- Locates a robot's battery and holds up the electronics tray above it.
- Datum: battery's centre, on the floor plate's top.
- Battery: 73 x 88 x 23 mm, 0.3 kg, pushed in from below through the floor, until its underside is 3 mm up. A hatch and a foam pad hold it vertically.
- At both 73 mm ends, fingers need a gap 48 mm wide, reaching 61 mm from the centre. At the left end plug and leads also lie there.
- Floor and tray are 30 mm apart. Both have M3 clearance holes at (±30, ±49.5).
- Nuts on the floor, 6.3 mm across and 1.5 mm high, at (±44, ±25).
- Road jolts. Five a year.

Sintered PA12 makes frame and posts in one piece without a tool, and insulates the pack from the metal round it.

The frame is 14 mm high and holds the lower 11 mm of the battery, with 0.8 mm of play on each side so that it drops out by hand. Four posts, 8.8 mm thick and 30 mm high, carry the tray. They have a hole at each end for a melted-in M3 insert, so floor and tray are screwed on separately.

The finger gaps cut right through both ends and would leave two loose halves. A bridge, 5 x 4 mm, joins two posts at the top of the right end, above the fingers. The left end stays open upward for the plug's leads.

Round pockets, 7.6 mm across and 3 mm deep, clear the floor's nuts.

The part in FreeCAD (millimetres):

```python
"""Cradle. A frame round the battery, which goes in from below; its four posts carry the tray."""

import FreeCAD as App
import Part
from FreeCAD import Vector

SIDES = (1, -1)
FLOOR_Z = 25
FLOOR_T = 2
FLOOR_TOP = FLOOR_Z + FLOOR_T
BATTERY_X = -143
BATTERY_SIZE = (73, 88, 23)
BATTERY_PLAY = 0.8
CRADLE_H = 14
LEAD_WAY = (48, 122)
TRAY_Z = 57
CRADLE_POSTS = [(BATTERY_X + x, s * 49.5) for x in (-30, 30) for s in SIDES]


def grid(centre, dx, dy):
    return [(centre[0] + i * dx / 2, centre[1] + j * dy / 2) for i in SIDES for j in SIDES]


HATCH_SCREWS = grid((BATTERY_X, 0), 88, 50)


def rounded_block(dx, dy, height, radius):
    """A block centred on the origin in x and y, standing on z = 0, with rounded upright edges."""
    block = Part.makeBox(dx, dy, height, Vector(-dx / 2, -dy / 2, 0))
    return block.makeFillet(radius, [e for e in block.Edges if e.BoundBox.ZLength > height / 2])


def battery_way(play):
    """The battery, seen from below, and a notch at each end for a finger; its plug lies in the left one."""
    way = rounded_block(BATTERY_SIZE[0] + 2 * play, BATTERY_SIZE[1] + 2 * play, TRAY_Z, 2)
    return way.fuse(rounded_block(*LEAD_WAY, TRAY_Z, 6)).removeSplitter()


length, width, _ = BATTERY_SIZE
posts = [(x - BATTERY_X, y) for x, y in CRADLE_POSTS]
post_h = TRAY_Z - FLOOR_TOP

cradle = rounded_block(length + 12, width + 11, CRADLE_H, 5)
cradle = cradle.multiFuse([Part.makeCylinder(4.4, post_h, Vector(x, y, 0)) for x, y in posts])
cradle = cradle.removeSplitter()

holes = []
for x, y in posts:
    holes.append(Part.makeCylinder(2, 7.5, Vector(x, y, 0)))
    holes.append(Part.makeCylinder(2, 7.5, Vector(x, y, post_h - 7.5)))
for x, y in HATCH_SCREWS:    # over the hatch's nuts
    holes.append(Part.makeCylinder(3.8, 3, Vector(x - BATTERY_X, y, 0)))
cradle = cradle.cut(holes)
cradle = cradle.cut(battery_way(BATTERY_PLAY))

# a bridge over the right notch
bridge_l = 2 * abs(posts[0][0]) - 6
bridge = Part.makeBox(bridge_l, 5, 4, Vector(-bridge_l / 2, posts[1][1] - 2.5, post_h - 4))

result = cradle.fuse(bridge).removeSplitter()
Part.show(result)
```
